On a vacuum gauge, the light of a small lamp on the circuit board has to show at the cable-end face, which lies at right angles to the way the lamp shines. Measured from that face and from the axis of a 3.3 mm hole through its 2.4 mm thick wall, the lamp's centre is 6.5 mm in and its lit face 2.15 mm above the axis, shining down; the board's front edge is 3.7 mm in, with its underside 2.7 mm above the axis, and two posts 2.6 mm apart stand behind the wall, from 1.45 to 2.45 mm above the axis. A fingertip or tool pushing on the visible end must not drive the part inward; 40,000 are needed a year.

Light has to turn through 90° in one clear piece, so the part is moulded in PC in a polished tool.

The inner end is cut at 45°, crossing the axis 6.5 mm in, right under the lamp. PC reflects totally beyond about 39°, so the face needs no coating. The body behind the wall is 3.7 mm across, which makes a shoulder against the wall and leaves about 0.4 mm to the lamp.

Three crush ribs stand 0.1 mm over the 3.3 mm hole and hold the part without glue. The shank between them is 3.2 mm across, 0.05 mm clear of the hole all round; at 3.32 mm, 0.02 mm over the hole, it would bind all round and leave the ribs no room to crush. A lug 2.4 mm wide fits between the posts and keeps the slanted face toward the lamp. It rises 1 mm past the board's underside and ends 0.25 mm short of the board's edge, so a push on the visible end stops there. Draft is 1° behind the wall.

The part in build123d (millimetres):

```python
"""Light pipe."""

from build123d import *

CAP_T, SEAM = 2.2, 0.2
HOUSING_Y = CAP_T + SEAM
PIPE_D = 3.3
PRISM_D = 3.7
PIPE_L = 7.8
LAMP_Y = 6.5
LUG_W = 2.4
LUG_PLAY = 0.25
DRAFT = 1
PLAY = 0.1
CRUSH_R, CRUSH = 0.4, 0.1
EDGE = 0.3
BOARD_FRONT = 3.7


def across(y):
    """A sketch plane square to the axis, y in from the visible end and facing inward."""
    return Plane((0, y, 0), x_dir=(-1, 0, 0), z_dir=(0, 1, 0))


with BuildPart() as pipe:
    with BuildSketch(across(0)):
        Circle((PIPE_D - PLAY) / 2)
    extrude(amount=HOUSING_Y)
    chamfer(pipe.edges().sort_by(Axis.Y)[0], 0.15)
    # Three crush ribs
    with BuildSketch(across(HOUSING_Y)), PolarLocations(PIPE_D / 2 + CRUSH - CRUSH_R, 3, 90):
        Circle(CRUSH_R)
    extrude(amount=EDGE - CAP_T)
    with BuildSketch(across(HOUSING_Y)):
        Circle(PRISM_D / 2)
    extrude(amount=PIPE_L - HOUSING_Y, taper=DRAFT)
    # Lug, shut in between the wall and the board's edge
    with BuildSketch(across(HOUSING_Y)):
        Rectangle(LUG_W, PRISM_D, align=(Align.CENTER, Align.MIN))
    extrude(amount=BOARD_FRONT - HOUSING_Y - LUG_PLAY, taper=DRAFT)
    # The slanted end mirrors the lamp's light toward the visible end
    split(bisect_by=Plane((0, LAMP_Y, 0), z_dir=(0, -1, 1)))

result = pipe.part
```
